- Pedestal of a robot arm, for the shoulder drive, its motor and wiring.
- Datum: shoulder axis at bench level, x to the rear.
- Bench: M8 screws at x −65 and 85, y ±75; 6 mm dowels at x 144, y ±75.
- Drive flange: Ø149, seat at z 198, spigot Ø120 × 6, eight M5 on Ø134 from 22.5°, 5 mm dowel at x 67. Its 60 mm square motor hangs down to z 75.
- Two M10 × 20 stop screws, heads seated at z 202, radius 91, ±34.5° from the rear.
- Conduit fitting M32 × 1.5 on top at x 127. Below it a pipe clamp 42 × 59 × 30, centred at z 167, two M6 screws 40 apart.
- Rear panel 122 × 186 at x 174, M4 at y ±56, z 30, 102, 174. A wiring plate 73 × 82 enters behind it.
- Earth: M4 × 6 screw with a ring lug, on bare metal of the floor at x 127, y 0.
- Loads: 137 N m about the axis, 220 N m tilting. At a stop, 3.6 J on the arm's buffer (80° a second with full load); in a faster crash, about 13 kN on the screw.
- Dry workshop; 1,200 a year.

The pedestal has to be a stiff box with room for a motor and a wiring loop, and a wide opening at the rear. 1,200 a year pays for a gravity die, and a sand core forms the hollow, so I cast it in A356.

The walls are 5.5 mm. The roof is 11 mm, but 16 mm under the flange's seat and 20 mm under the stops, so the M10 screws get their full length of thread. A crash faster than the buffer can take still tilts them in the casting, at about 13 kN; screws and seats are then renewed. A 12 mm web hangs from the roof to take the pipe clamp.

The 15 mm foot is relieved by 6 mm underneath. It stands on a rim and six pads round the screws and dowels, so only those need to be flat. Tilting puts about 220 / 0.16 / 2 = 690 N on each of two M8 screws, which is little for that size.

The rear opening is 100 × 165 mm and lets the wiring plate in. Sole, flange seat, top and the screws' spot faces are milled, the rest is painted.

CAD program (FreeCAD, mm):

```python
"""Base."""

import math

import FreeCAD as App
import Part
from FreeCAD import Vector

PITCH = {3: 0.5, 4: 0.7, 5: 0.8, 6: 1, 10: 1.5}
TAP_DRILL = {3: 2.5, 4: 3.3, 5: 4.2, 6: 5, 10: 8.5}
CLEAR = {3: 3.4, 4: 4.5, 5: 5.5, 6: 6.6, 8: 9}
THREAD = {3: 7, 4: 9.5, 5: 9.8, 6: 10.5, 10: 22.5}  # depth of blind threads
DRILL_POINT = 140
LEAD_IN = 0.5
EDGE_BREAK, CAST_EDGE = 0.5, 1  # edges that a hand meets: the chamfer of cut ones, the round of cast ones
CAST_DRAFT = 2
STOP_SCREW = 10


def ring(count, radius, start=0, centre=(0, 0)):
    """Places evenly spaced on a circle."""
    return [polar(radius, start + 360 * k / count, centre) for k in range(count)]


def polar(radius, angle, centre=(0, 0)):
    return centre[0] + radius * math.cos(math.radians(angle)), centre[1] + radius * math.sin(math.radians(angle))


def pair(x, y):
    """A place and its mirror image across the arm."""
    return [(x, -y), (x, y)]


def lean(height, angle):
    return height * math.tan(math.radians(angle))


FOOT_FRONT, FOOT_HALF, FOOT_THICK, FOOT_CORNER = -78, 86, 15, 10
FOOT_PITCH, FOOT_SPOT_D, FOOT_SPOT_LEVEL = 150, 17, 12
FOOT_DRAFT, FOOT_SINK_ANGLE = 1, 118  # only a long drill reaches down beside the column to break the holes' edges
FOOT_HOLE_TOP = FOOT_THICK - lean((FOOT_PITCH - FOOT_HALF) / 2, FOOT_DRAFT)
FOOT_HOLES = pair(-65, FOOT_PITCH / 2) + pair(-65 + FOOT_PITCH, FOOT_PITCH / 2)
DOWEL_D, DOWEL_HOLES = 6, pair(144, FOOT_PITCH / 2)
COLUMN_R, BOX_HALF, BASE_REAR, BASE_TOP, WAIST_BLEND, FOOT_BLEND = 74.5, 63, 174, 202, 30, 2.5
BASE_WALL, BASE_FLOOR, BASE_ROOF, BASE_FRAME = 5.5, 12, 11, 13
SOLE_RELIEF, SOLE_RIM, BOLT_PAD_D, DOWEL_PAD_D = 6, 6, 24, 16  # the base stands on a rim and six pads
SEAT_EDGE_START = 64  # degrees from the rear: from here the flange seat's edge lies free of the box
SEAT_ROOF, SEAT_ROOF_END = 20, 90  # thicker roof under flange and stops
DOOR_HALF, DOOR_LOW, DOOR_HIGH = 50, 19, 184  # opening behind the rear panel
DOOR_SCREWS = [(y, z) for z in (30, 102, 174) for y in (-56, 56)]
CONDUIT_X = 127
FITTING_THREAD = 32
BASE_EARTH, EARTH_SPOT = (CONDUIT_X, 0), 1  # on a bare spot face, where a driver reaches it through the conduit's hole
CLAMP = (42, 59, 30)
CLAMP_PITCH = 40
CLAMP_LEVEL, CLAMP_WEB, CLAMP_WEB_HALF = 167, 12, 28
CLAMP_FACE, CLAMP_FOOT = CONDUIT_X - CLAMP[0] / 2, CLAMP_LEVEL - CLAMP[2] / 2
CLAMP_SCREWS = [(y, CLAMP_LEVEL) for y in (-CLAMP_PITCH / 2, CLAMP_PITCH / 2)]
J1_STOP_RADIUS = 91
J1_STOPS = [polar(J1_STOP_RADIUS, a) for a in (-34.5, 34.5)]  # the arm, which points to the front at zero, meets them with its buffer after a swing of 132.9 degrees, and steel on steel at 135.4, short of the conduit fitting
FLANGE_LEVEL = 198
FLANGE_SPIGOT_D = 120
FLANGE_CIRCLE = 67
FLANGE_SCREWS = ring(8, FLANGE_CIRCLE, 22.5)
FLANGE_DOWEL_AT, FLANGE_DOWEL, FLANGE_DOWEL_SUNK = (FLANGE_CIRCLE, 0), (5, 12), 7  # the flange goes on one way only
XY = App.Rotation()
YZ = App.Rotation(Vector(1, 1, 1), 120)  # x along y, y along z, z along x


def holes(part, places, d, z0, z1, plane=XY):
    """Cuts cylinders between two levels."""
    way = plane.multVec(Vector(0, 0, 1))
    return part.cut([Part.makeCylinder(d / 2, abs(z1 - z0), plane.multVec(Vector(x, y, min(z0, z1))), way) for x, y in places])


def cones(part, places, d0, d1, z0, z1, plane=XY):
    """Cuts cones of d0 at z0 and d1 at z1."""
    (z0, d0), (z1, d1) = sorted([(z0, d0), (z1, d1)])
    way = plane.multVec(Vector(0, 0, 1))
    return part.cut([Part.makeCone(d0 / 2, d1 / 2, z1 - z0, plane.multVec(Vector(x, y, z0)), way) for x, y in places])


def bore(part, place, d, mouth, floor):
    """A bore with its lead-in."""
    part = holes(part, [place], d, mouth, floor)
    return cones(part, [place], d + 2 * LEAD_IN, d, mouth, mouth + math.copysign(LEAD_IN, floor - mouth))


def break_holes(part, places, d, mouth, way, angle=90):
    """Breaks the mouths of holes with a cone; way is the way in."""
    depth = EDGE_BREAK / lean(1, angle / 2)
    return cones(part, places, d + 4 * EDGE_BREAK, d - 2 * EDGE_BREAK, mouth - way * depth, mouth + way * 2 * depth)


def break_rim(part, r, face, way, start=0):
    """Breaks a round outer edge, but for start degrees to each side of +x; way is the way into the metal."""
    c = EDGE_BREAK
    points = [Vector(r - 2 * c, 0, face - way * c), Vector(r + c, 0, face - way * c), Vector(r + c, 0, face + way * 2 * c)]
    profile = Part.Face(Part.makePolygon(points + points[:1]))
    profile.rotate(Vector(0, 0, 0), Vector(0, 0, 1), start)
    return part.cut(profile.revolve(Vector(0, 0, 0), Vector(0, 0, 1), 360 - 2 * start))


def level_face(part, z):
    """The largest flat face at that height."""
    return max((f for f in part.Faces if abs(f.CenterOfMass.z - z) < 0.01), key=lambda f: f.Area)


def drill_depth(size, thread):
    """Depth of the tap drill's full diameter under a blind thread."""
    return thread + 2 * PITCH[size]


def blind_threads(part, places, size, face, thread, plane=XY):
    """Blind tapped holes; the sign of thread is the way in."""
    core, depth = TAP_DRILL[size], math.copysign(drill_depth(size, abs(thread)), thread)
    part = holes(part, places, size, face, face + thread, plane)
    part = holes(part, places, core, face, face + depth, plane)
    return cones(part, places, core, 0, face + depth, face + depth + math.copysign(lean(core / 2, 90 - DRILL_POINT / 2), thread), plane)


def dowel_hole(part, place, d, face, depth):
    """A blind reamed hole; the sign of depth is the way in."""
    core, end = d - 0.2, face + depth + math.copysign(1, depth)
    part = holes(part, [place], d, face, face + depth)
    part = holes(part, [place], core, face, end)
    return cones(part, [place], core, 0, end, end + math.copysign(lean(core / 2, 90 - DRILL_POINT / 2), depth))


def prism(points, along):
    """A polygon drawn out along a vector."""
    return Part.Face(Part.makePolygon(points + points[:1])).extrude(along)


def arc(centre, radius, start, end, z=0):
    """An arc between two angles."""
    return Part.Arc(*[Vector(*polar(radius, a, centre), z) for a in (start, (start + end) / 2, end)]).toShape()


def column_plan(inset, rear):
    r, half, blend = COLUMN_R - inset, BOX_HALF - inset, WAIST_BLEND + inset
    y = half + blend
    x = math.sqrt((r + blend) ** 2 - y ** 2)
    waist = math.degrees(math.atan2(y, x))
    box = Part.makePolygon([Vector(x, -half, 0), Vector(rear, -half, 0), Vector(rear, half, 0), Vector(x, half, 0)])
    return Part.Face(Part.Wire(box.Edges + [
        arc((x, y), blend, -90, waist - 180),
        arc((0, 0), r, waist, 360 - waist),
        arc((x, -y), blend, 180 - waist, 90),
    ]))


def clamp_web():
    """Hangs from the roof, and is blended into it on both sides."""
    front, roof, seat = CLAMP_FACE - CLAMP_WEB, BASE_TOP - BASE_ROOF, BASE_TOP - SEAT_ROOF
    outline = [(front - 8, BASE_TOP), (front - 8, seat), (front, seat), (front, CLAMP_FOOT), (CLAMP_FACE, CLAMP_FOOT), (CLAMP_FACE, roof), (CLAMP_FACE + 4, roof), (CLAMP_FACE + 4, BASE_TOP)]
    web = prism([Vector(x, -CLAMP_WEB_HALF, z) for x, z in outline], Vector(0, 2 * CLAMP_WEB_HALF, 0))
    return web.makeFillet(3, [e for e in web.Edges if abs(e.CenterOfMass.y) < 0.01 and front - 0.1 < e.CenterOfMass.x < CLAMP_FACE + 0.1])


def base_room(door):
    """The hollow of the base, with the rear opening drawn out to x = door."""
    room = column_plan(BASE_WALL, BASE_REAR - BASE_FRAME).extrude(Vector(0, 0, BASE_TOP - BASE_ROOF - BASE_FLOOR))
    room.translate(Vector(0, 0, BASE_FLOOR))
    seat = [(-100, BASE_TOP - SEAT_ROOF), (SEAT_ROOF_END, BASE_TOP - SEAT_ROOF), (SEAT_ROOF_END + SEAT_ROOF, BASE_TOP), (-100, BASE_TOP)]
    room = room.cut(prism([Vector(x, -100, z) for x, z in seat], Vector(0, 200, 0)))
    room = room.makeFillet(3, [e for e in room.Edges if e.BoundBox.ZLength < 20 or e.CenterOfMass.x > BASE_REAR - BASE_FRAME - 1])
    inner = BASE_REAR - 2 * BASE_FRAME
    opening = Part.makeBox(door - inner, 2 * DOOR_HALF, DOOR_HIGH - DOOR_LOW, Vector(inner, -DOOR_HALF, DOOR_LOW))
    opening = opening.makeFillet(6, [e for e in opening.Edges if e.BoundBox.XLength > 1])
    return room.fuse(opening).cut(clamp_web()).removeSplitter()


def sole_outline(grow, z):
    """The edge of the sole's relief around the pads, moved outward by grow."""
    corner, pad_y = 4, FOOT_PITCH / 2
    front, rear, top = FOOT_FRONT + SOLE_RIM + corner, BASE_REAR - SOLE_RIM - corner, FOOT_HALF - SOLE_RIM - corner
    arcs = [((rear, top), corner + grow, 0, 90)]
    for x, d in ((DOWEL_HOLES[0][0], DOWEL_PAD_D), (FOOT_HOLES[2][0], BOLT_PAD_D), (FOOT_HOLES[0][0], BOLT_PAD_D)):
        pad, reach = (x, pad_y), d / 2 + corner
        a = math.degrees(math.asin((top - pad_y) / reach))
        if x == FOOT_HOLES[0][0]:  # this pad takes up the front corner
            b, last = -math.degrees(math.acos((front - x) / reach)), 180
        else:
            b, last = -180 - a, 90
        arcs += [
            (polar(reach, a, pad), corner + grow, 90, 180 + a),
            (pad, d / 2 - grow, a, b),
            (polar(reach, b, pad), corner + grow, b + 180, last),
        ]
    arcs += [((x, -y), r, -end, -start) for (x, y), r, start, end in reversed(arcs)]
    edges = []
    for k, (centre, r, start, end) in enumerate(arcs):
        before, r_before, _, end_before = arcs[k - 1]
        p0, p1 = Vector(*polar(r_before, end_before, before), z), Vector(*polar(r, start, centre), z)
        if p0.distanceToPoint(p1) > 1e-6:
            edges.append(Part.LineSegment(p0, p1).toShape())
        edges.append(arc(centre, r, start, end, z))
    return Part.Wire(edges)


def base_body():
    """The outside of the base, parted on y = 0."""
    fall = lean(FOOT_HALF, FOOT_DRAFT)  # the foot's draft toward its edges
    outline = [(BASE_REAR, FOOT_HALF), (FOOT_FRONT, FOOT_HALF), (FOOT_FRONT - fall, 0), (FOOT_FRONT, -FOOT_HALF), (BASE_REAR, -FOOT_HALF)]
    foot = prism([Vector(x, y, 0) for x, y in outline], Vector(0, 0, 2 * FOOT_THICK))
    foot = foot.makeFillet(FOOT_CORNER, [e for e in foot.Edges if abs(e.CenterOfMass.x - FOOT_FRONT) < 0.1])
    section = [(-FOOT_HALF, -10), (FOOT_HALF, -10), (FOOT_HALF, FOOT_THICK - fall / 2), (0, FOOT_THICK + fall / 2), (-FOOT_HALF, FOOT_THICK - fall / 2)]
    foot = foot.common(prism([Vector(-200, y, z) for y, z in section], Vector(400, 0, 0)))
    body = foot.fuse(column_plan(0, BASE_REAR).extrude(Vector(0, 0, BASE_TOP))).removeSplitter()

    # where the column meets the foot
    blend = []
    for e in body.Edges:
        c = e.CenterOfMass
        if abs(c.z - FOOT_THICK) < 1 and FOOT_FRONT < c.x < BASE_REAR - 1 and 1 < abs(c.y) < FOOT_HALF - 5:
            blend.append(e)
    body = body.makeFillet(FOOT_BLEND, blend)

    half = body.common(Part.makeBox(400, 200, 400, Vector(-200, -200, -100)))
    # the edges of the rear face and the upper edge of the foot
    cast = []
    for e in half.Edges:
        c = e.CenterOfMass
        rear = c.x > BASE_REAR - 0.01
        rim = abs(c.z - FOOT_THICK) < 2 and (c.y < -FOOT_HALF + 5 or c.x < FOOT_FRONT)
        if 1 < c.z < BASE_TOP - 1 and abs(c.y) > 1 and (rear or rim):
            cast.append(e)
    half = half.makeFillet(CAST_EDGE, cast)
    body = half.fuse(half.mirror(Vector(0, 0, 0), Vector(0, 1, 0))).removeSplitter()

    depth = SOLE_RELIEF + 5
    sole = Part.makeLoft([sole_outline(0, SOLE_RELIEF), sole_outline(lean(depth, CAST_DRAFT), SOLE_RELIEF - depth)], True, True)
    sole = sole.makeFillet(2, [e for e in sole.Edges if abs(e.CenterOfMass.z - SOLE_RELIEF) < 0.1])
    return body.cut(sole)


base = base_body()
for z in (0, BASE_TOP):
    base = base.makeChamfer(EDGE_BREAK, level_face(base, z).OuterWire.Edges)
base = base.cut(base_room(BASE_REAR))
base = bore(base, (0, 0), 2 * COLUMN_R + 1, BASE_TOP, FLANGE_LEVEL)
base = break_rim(base, COLUMN_R, FLANGE_LEVEL, -1, SEAT_EDGE_START)
base = bore(base, (0, 0), FLANGE_SPIGOT_D, FLANGE_LEVEL, BASE_TOP - SEAT_ROOF - 1)
base = blind_threads(base, FLANGE_SCREWS, 5, FLANGE_LEVEL, -THREAD[5])
base = dowel_hole(base, FLANGE_DOWEL_AT, FLANGE_DOWEL[0], FLANGE_LEVEL, -FLANGE_DOWEL_SUNK)
base = holes(base, J1_STOPS, STOP_SCREW, BASE_TOP, BASE_TOP - SEAT_ROOF - 3)
base = holes(base, [(CONDUIT_X, 0)], FITTING_THREAD, BASE_TOP, BASE_TOP - BASE_ROOF - 1)  # M32 x 1.5 conduit fitting
base = holes(base, FOOT_HOLES, CLEAR[8], 0, FOOT_THICK)
base = holes(base, FOOT_HOLES, FOOT_SPOT_D, FOOT_SPOT_LEVEL, FOOT_THICK + 5)
base = holes(base, DOWEL_HOLES, DOWEL_D, 0, FOOT_THICK + 1)  # H7, for ISO 2338 dowels
for places, d, mouth in ((FOOT_HOLES, FOOT_SPOT_D, FOOT_HOLE_TOP), (FOOT_HOLES, CLEAR[8], FOOT_SPOT_LEVEL), (DOWEL_HOLES, DOWEL_D, FOOT_HOLE_TOP)):
    base = break_holes(base, places, d, mouth, -1, FOOT_SINK_ANGLE)
base = break_holes(base, FOOT_HOLES, CLEAR[8], 0, 1)
base = break_holes(base, DOWEL_HOLES, DOWEL_D, 0, 1)
base = blind_threads(base, DOOR_SCREWS, 4, BASE_REAR, -THREAD[4], YZ)
base = holes(base, CLAMP_SCREWS, 6, CLAMP_FACE - CLAMP_WEB, CLAMP_FACE, YZ)
base = holes(base, [BASE_EARTH], 4, SOLE_RELIEF, BASE_FLOOR)
base = holes(base, [BASE_EARTH], FOOT_SPOT_D, BASE_FLOOR - EARTH_SPOT, BASE_FLOOR)

result = base
Part.show(result)
```
